Needed: the left rear leg of a folding wooden step ladder, 20,000 a year.

Its datum is the hinge pin, 8 mm and level, with an 18 mm washer inside the leg, 132.2 mm from the ladder's middle. The leg's line leans back 15 degrees and splays out 74 mm per metre; distances run down that line.

- Hinge plate: upright inner face 150 mm from the ladder's middle, reaching 18 mm below the pin. The cap's underside is 30 mm above the pin. Folding swings the leg forward to lean 17 degrees the other way.
- Shelf rod: 8 mm, level, at 238 mm, with a 20 mm spacer inside and a 24 mm washer outside.
- Crossbars: 16 × 57 mm, at 601 and 1,465 mm, ends 183 and 247 mm from the middle, centred 4.75 mm behind the leg's line. A 5 mm tie rod with 25.4 mm washers runs at each, on the line.
- Floor: 1,668 mm below the pin.

The foot carries 215 N: 156 N from 890 N on the fourth step, 41 N from 110 N on the shelf and about 17 N of the ladder's own weight. The shelf rod holds the leg against spreading.

The foot's load bends the leg most at the shelf rod, 385 mm in front of the foot: 215 × 385 = 83 N·m. In pine of 19 × 41 mm, with 17.2 mm left between the spot faces and the hole taken off, that is 17 MPa.

The leg is sawn from planed stock with the grain along it, then cut on an angle fixture, since pins and rods are level while the leg slants. Washers and spacer get level spot faces. An upright flat lies against the hinge plate with 0.2 mm of play.

The crossbars sit in mortises about 7 mm deep, with corners left round by the cutter and 0.6 mm of room for a bar's width to swell. The leg ends 23 mm above the pin, which clears the cap by about 2 mm as it swings. A 4.2 mm hole runs front to back 13 mm above the pin, for a rivet that stops the end from splitting. The foot is sawn level.

The part in FreeCAD (millimetres):

```python
"""Left leg."""

import FreeCAD as App
import Part
from FreeCAD import Vector
from math import atan, cos, degrees, radians, sin, tan

LEFT = -1
BOARD, FIT = 19, 0.2  # planed thickness; play in a housing
EASE = 3
LEAN, RAIL_TOP = 17, 1698
FIRST_STEP, PITCH = 310, 305  # along the frame
TOP_STEP_L = 310
TAPER = 45
HOUSING = 4.7  # depth of the rails' grooves at mid height; the shoulder under a step is 4 deep
REAR_LEAN = 15
LEG_W, LEG_TOP, SPLIT_RIVET_Z = 41, 23, 13  # the leg's top and its anti-split rivet, above the hinge
HINGE_DROP, HINGE_BACK = 30, 101  # under the cap and behind the climbing face
BAR_T, BAR_W = 16, 57
BAR_DROPS = (601, 1465)  # from the hinge to the bars' middles
MORTISE, BAR_FIT = 7, 0.6  # depth at mid height; room for a bar's width to swell
LEG_FLAT = 27  # the flat that lies against the bracket ends so far below the hinge
ROD_HOLE = 5.2
ROD_SUNK = 3.25
BIG_SEAT_D, BIG_SEAT_X = 27, 7  # spot face for a rod washer, from the board's middle
SEAT_D, SEAT_X = 22, 8.6  # spot face at a rivet; at the shelf rod, from the leg's middle
PIVOT_DROP = 238
SHEET = 2
PLATE_X = 150
SMALL_HOLE = 4.2
PIVOT_HOLE = 8.2
SHORT_PIVOT, PLAY = 20, 0.2  # shank of the hinge and link rivets; play on each side of the steel
COS, TAN = cos(radians(LEAN)), tan(radians(LEAN))
SLOPE = TAPER / 2 / PITCH
SPLAY = degrees(atan(SLOPE))
HALF = BOARD / 2 / cos(radians(SPLAY))


def on_rail(z, behind):
    """The point at height z that lies so far behind the climbing face."""
    return z * TAN + behind / COS, z


def on_leg(drop, behind=0):
    """The point so far down the legs from the hinge, and so far behind their middle line."""
    lean = radians(REAR_LEAN)
    return HINGE[0] + drop * sin(lean) + behind * cos(lean), HINGE[1] - drop * cos(lean) + behind * sin(lean)


def leg_x(drop):
    """Half the distance between the legs' middles."""
    return PLATE_X - PLAY - HINGE_SEAT + drop * SLOPE


HINGE_SEAT = (SHORT_PIVOT - SHEET) / 2 - PLAY  # half the wood at this pivot
FOOT_X = TOP_STEP_L / 2 - HOUSING + HALF + (FIRST_STEP + 4 * PITCH) * SLOPE
HINGE = on_rail(RAIL_TOP - HINGE_DROP, HINGE_BACK)
BAR_L = [2 * round(leg_x(drop) - HALF + MORTISE) for drop in BAR_DROPS]
BAR_BACK = BAR_T / 2 - ROD_SUNK  # the bars lie behind their rods
RODS = [(leg_x(drop) + BIG_SEAT_X, on_leg(drop)) for drop in BAR_DROPS]
PIVOT = on_leg(PIVOT_DROP)
REAR = App.Placement(Vector(0, *HINGE), App.Rotation(Vector(1, 0, 0), REAR_LEAN))


def leg_place(side):
    return REAR * App.Placement(Vector(side * leg_x(0), 0, 0), App.Rotation(Vector(0, 1, 0), -side * SPLAY))


def across(side, x, at, way=1):
    """A place at x on that side, its z pointing outward (1) or inward (-1)."""
    return App.Placement(Vector(side * x, *at), App.Rotation(Vector(0, 1, 0), side * way * 90))


def leg_cuts():
    """The level holes and spot faces of a rear leg."""
    holes = [(at, ROD_HOLE) for x, at in RODS] + [(HINGE, PIVOT_HOLE), (PIVOT, PIVOT_HOLE)]
    seats = [(HINGE, SEAT_D, leg_x(0) - HINGE_SEAT, -1)]
    seats += [(PIVOT, d, leg_x(PIVOT_DROP) + way * SEAT_X, way) for d, way in ((SEAT_D, -1), (BIG_SEAT_D, 1))]
    return holes, seats + [(at, BIG_SEAT_D, x, 1) for x, at in RODS]


def rounded(length, width, height):
    """A rectangle with eased corners, extruded upward."""
    block = Part.makeBox(length, width, height, Vector(-length / 2, -width / 2, 0))
    corners = [e for e in block.Edges if abs(e.tangentAt(e.FirstParameter).z) > 0.9]
    return block.makeFillet(EASE, corners)


def bore(body, own, side, holes, seats):
    """Cuts level holes and their spot faces into the piece."""
    for at, d, x, way in seats:
        seat = Part.makeCylinder(d / 2, BOARD)
        seat.Placement = own * across(side, x, at, way)
        body = body.cut(seat)
    for at, d in holes:
        hole = Part.makeCylinder(d / 2, FOOT_X + BOARD)
        hole.Placement = own * across(side, 0, at)
        body = body.cut(hole)
    return body


side = LEFT

own = leg_place(side).inverse()
leg = rounded(BOARD, LEG_W, 1.1 * RAIL_TOP).translated(Vector(0, 0, LEG_TOP - 1.1 * RAIL_TOP))

# level foot on the floor
ground = Part.makeBox(4 * RAIL_TOP, 4 * RAIL_TOP, RAIL_TOP, Vector(-2 * RAIL_TOP, -2 * RAIL_TOP, -RAIL_TOP))
ground.Placement = own
leg = leg.cut(ground)

# mortises for the bars
for length, drop in zip(BAR_L, BAR_DROPS):
    mortise = rounded(BAR_W + BAR_FIT, BAR_T + FIT, BOARD)
    mortise.Placement = own * REAR * across(side, length / 2, (BAR_BACK, -drop), -1)
    leg = leg.cut(mortise)

# upright flat against the bracket
flat = Part.makeBox(2 * LEG_FLAT, 2 * LEG_W, BOARD, Vector(-LEG_FLAT, -LEG_W, 0))
flat.Placement = own * REAR * across(side, PLATE_X - PLAY, (0, 0))
leg = leg.cut(flat)

leg = bore(leg, own, side, *leg_cuts())

# anti-split rivet, from the leg's rear edge
leg = leg.cut(Part.makeCylinder(SMALL_HOLE / 2, LEG_W, Vector(0, LEG_W / 2, SPLIT_RIVET_Z), Vector(0, -1, 0)))

result = leg.removeSplitter()
Part.show(result)
```
